Bare skin or trousers will lie against the calf shell of our walking exoskeleton for an hour at a time. Give the shell a soft lining.

The shell is 176 mm high and lies on the outer side of the calf. Its seat for the lining is a hollow arc of 71 mm radius and 61°, so 72 mm across the chord. Strap slots begin 5 mm beyond each end of the arc. The shell's two wings run on for 29 mm beyond the arc, so that it is 34 mm deep in all; inside each wing lies a strap, whose lower edge is 105 mm above the shell's. Four sunk screw heads lie in the seat and have to be reached in service. The knee's 90 Nm acts on the calf 150 mm below the joint, so up to 600 N passes between leg and shell, forward or backward. Don't take more than 6 mm from the calf's room. We need ten a year.

One piece of 4 mm foam lines the seat and, below the straps, the wings. It is cut flat and laid into the shell, so it needs no moulded shape.

In the seat its outer face is 74 mm long, the full arc less what the tape behind it takes. Beside the straps it stops where the seat stops, which leaves the 5 mm to their slots free. It is 156 mm high, 10 mm short of the shell at top and bottom, so that the calf doesn't roll its edges over the rim.

The 600 N push forward or backward, along the lining's chord. If the shell had to carry them all, the pressure over the 34 x 176 mm that it turns to the push would be 100 kPa; the straps take a good part of it.

A lining of the seat alone would leave the wings bare, though they are 24 of those 34 mm. So the foam runs on over each wing as a pad of 23 x 90 mm, which ends 5 mm below the strap. It is no longer because the shell leans, which leaves only 25 mm of wing at the pad's foot. The foam stands higher than the strap and meets the calf first. To a push either way it turns 9.5 x 156 mm of lining and 18.6 x 90 mm of one pad, so if it had to carry all 600 N, the pressure on it would be 190 kPa. It must not bottom out at that pressure, which is to be tried on the chosen grade.

Hook-and-loop tape holds it, because the screw heads lie behind it. It also comes out for washing. A common pair of tapes is 3 mm thick, and with 4 mm of foam would take 7 mm from the calf's room, 1 mm too much. The foam is therefore bought with a loop face, 4 mm thick in all; with 1.5 mm of hook tape on the shell that makes 5.5 mm. The hook tape leaves the screw heads free. It runs to the ends of the pads, so that the calf doesn't peel them off on its way in, and may cover the slots behind them, which take no strap.

CAD program (CadQuery, mm):

```python
"""Shank liner."""

from math import asin, cos, degrees, radians, sin
import cadquery as cq

CUFF_WALL = 6
LINER_T = 4  # with its loop face
HOOK_T = 1.5  # hook tape between shell and foam
PAD_L, PAD_H = 23, 90  # what lies on each wing, below the strap
SHANK_CUFF = dict(r=60, h=176, liner=42, swell=4)


def make_strip(centre, r, first, sweep, t, width):
    """A strip t thick, bent about (centre, 0) with outer radius r, from the angle first on over sweep."""

    def at(radius, part):
        angle = radians(first + sweep * part)
        return centre + radius * cos(angle), radius * sin(angle)

    return (
        cq.Workplane("XY")
        .moveTo(*at(r, 0))
        .threePointArc(at(r, 0.5), at(r, 1))
        .lineTo(*at(r - t, 1))
        .threePointArc(at(r - t, 0.5), at(r - t, 0))
        .close()
        .extrude(width / 2, both=True)
    )


def cuff_seat(cuff):
    """The seat's arc, flatter than the rest of the shell, whose wall is thickest in the middle of it: its centre's x from the shell's axis, radius and half angle."""
    r, half = cuff["r"] - CUFF_WALL, radians(cuff["liner"])
    chord, rise = r * sin(half), r * (1 - cos(half)) - cuff["swell"]
    radius = (chord**2 + rise**2) / (2 * rise)
    return r - cuff["swell"] - radius, radius, degrees(asin(chord / radius))


def make_shank_liner():
    """It lines the seat, and runs on over each wing as a pad below the strap."""
    cuff = {**SHANK_CUFF, "r": SHANK_CUFF["r"] - HOOK_T}  # the foam lies on the hook tape
    face, height = cuff["r"] - CUFF_WALL, cuff["h"] - 20
    sweep = degrees(PAD_L / face)
    centre, r, half = cuff_seat(cuff)
    liner = make_strip(centre, r, -half, 2 * half, LINER_T, height)
    for first in (cuff["liner"], -cuff["liner"] - sweep):
        pad = make_strip(0, face, first, sweep, LINER_T, PAD_H)
        liner = liner.union(pad.translate((0, 0, (PAD_H - height) / 2)))
    return liner


result = make_shank_liner()
```
